- Presses a rubber seal round five leads where they pass a drone's sheet-metal floor.
- Datum: the centre of the opening, on the floor's upper face.
- Opening: 34 by 54 mm with 8 mm corners. It must stay fully clear, as plugs and fingers pass before the seal goes in.
- Seal: 42 by 62 by 3 mm, 12 mm corners, slit from its edges to each lead. The slits must close when it is fitted.
- Pilot holes for 4.2 mm tapping screws lie 38 mm from the centre, at both ends of the long side.
- Under the opening lies the power board, in a box that the floor shuts. Rain and spray come from above; no other load.
- 60 a year.

This piece only has to squeeze rubber evenly and keep the way open. Sixty a year don't justify a mould, and sintered PA12 is too soft, so it is milled from aluminium 6061 and anodised against the rain.

A pocket of the seal's own outline, 2.5 mm deep, takes the 3 mm rubber. When the frame meets the floor all round, the seal is squeezed by 0.5 mm, however hard the screws are driven. The pocket's sides stop the rubber spreading outward, and so it closes its own slits.

The window repeats the opening's 34 by 54 mm, which leaves a 4 mm ledge on the seal all round. The frame is 6 mm high, so that ledge is 3.5 mm thick. Lugs 12 mm wide carry the screws outside the seal, so no hole pierces the rubber.

In PA12 the frame wouldn't squeeze evenly. Rubber of about 4 MPa, squeezed by 0.5 of its 3 mm, pushes the 4 mm ledge up with 2.7 N/mm. Over the pocket's 62 mm, a long side (80 mm⁴, 1700 MPa) would bow by 0.75 mm with its ends held rigid, and by 3.8 mm with them free to tilt. Either is more than the squeeze, so halfway along the rubber would hardly be pressed, and rain that stands in the window could run through the slits to the power board. In aluminium, at 69,000 MPa, the same side bows by less than 0.1 mm. Where the lugs meet the ends there are 2 mm fillets, as a cutter can't leave those four corners sharp.

CAD program (FreeCAD, mm):

```python
"""Seal frame. Squeezes the seal on the floor, and its slits shut; the plugs pass its window."""

import FreeCAD as App
import Part
from FreeCAD import Vector

CLEAR = {3: 3.4, 4: 4.5, 5: 5.5, 6: 6.6, 8: 9}  # clearance holes by thread
SPINE_WAY = (34, 54, 8)
SEAL = (42, 62, 12)
SEAL_T = 3
SEAL_SCREW_Y = 38
SEAL_FRAME = (48, 68, 15)
SEAL_FRAME_H, SEAL_LUG_W, SEAL_SQUEEZE = 6, 12, 0.5
SEAL_LUG_FILLET = 2  # room for the cutter: the frame is milled from aluminium, as PA12 would bow


def upright(shape):
    """The straight edges of a shape that run along z."""
    return [e for e in shape.Edges if len(e.Vertexes) == 2 and e.BoundBox.ZLength > 0.9 * e.Length]


def rounded(size, height):
    """A plate of length, width and corner radius about the origin, up from the floor."""
    length, width, radius = size
    box = Part.makeBox(length, width, height, Vector(-length / 2, -width / 2, 0))
    return box.makeFillet(radius, upright(box))


SEAL_SCREWS = [(0, -SEAL_SCREW_Y), (0, SEAL_SCREW_Y)]

# the lugs, as one slot along y
r, y = SEAL_LUG_W / 2, SEAL_SCREW_Y
outline = Part.Wire([
    Part.LineSegment(Vector(r, -y, 0), Vector(r, y, 0)).toShape(),
    Part.Arc(Vector(r, y, 0), Vector(0, y + r, 0), Vector(-r, y, 0)).toShape(),
    Part.LineSegment(Vector(-r, y, 0), Vector(-r, -y, 0)).toShape(),
    Part.Arc(Vector(-r, -y, 0), Vector(0, -y - r, 0), Vector(r, -y, 0)).toShape(),
])
lugs = Part.Face(outline).extrude(Vector(0, 0, SEAL_FRAME_H))

frame = rounded(SEAL_FRAME, SEAL_FRAME_H).fuse(lugs).removeSplitter()
# where the lugs meet the ends
frame = frame.makeFillet(SEAL_LUG_FILLET, [
    e for e in upright(frame)
    if abs(e.CenterOfMass.x) < SEAL_LUG_W / 2 + 1 and abs(e.CenterOfMass.y) < SEAL_SCREW_Y - 1
])
frame = frame.cut(rounded(SEAL, SEAL_T - SEAL_SQUEEZE))
frame = frame.cut(rounded(SPINE_WAY, SEAL_FRAME_H))
for x, y in SEAL_SCREWS:
    frame = frame.cut(Part.makeCylinder(CLEAR[4] / 2, SEAL_FRAME_H + 2, Vector(x, y, -1)))

result = frame.removeSplitter()
Part.show(result)
```
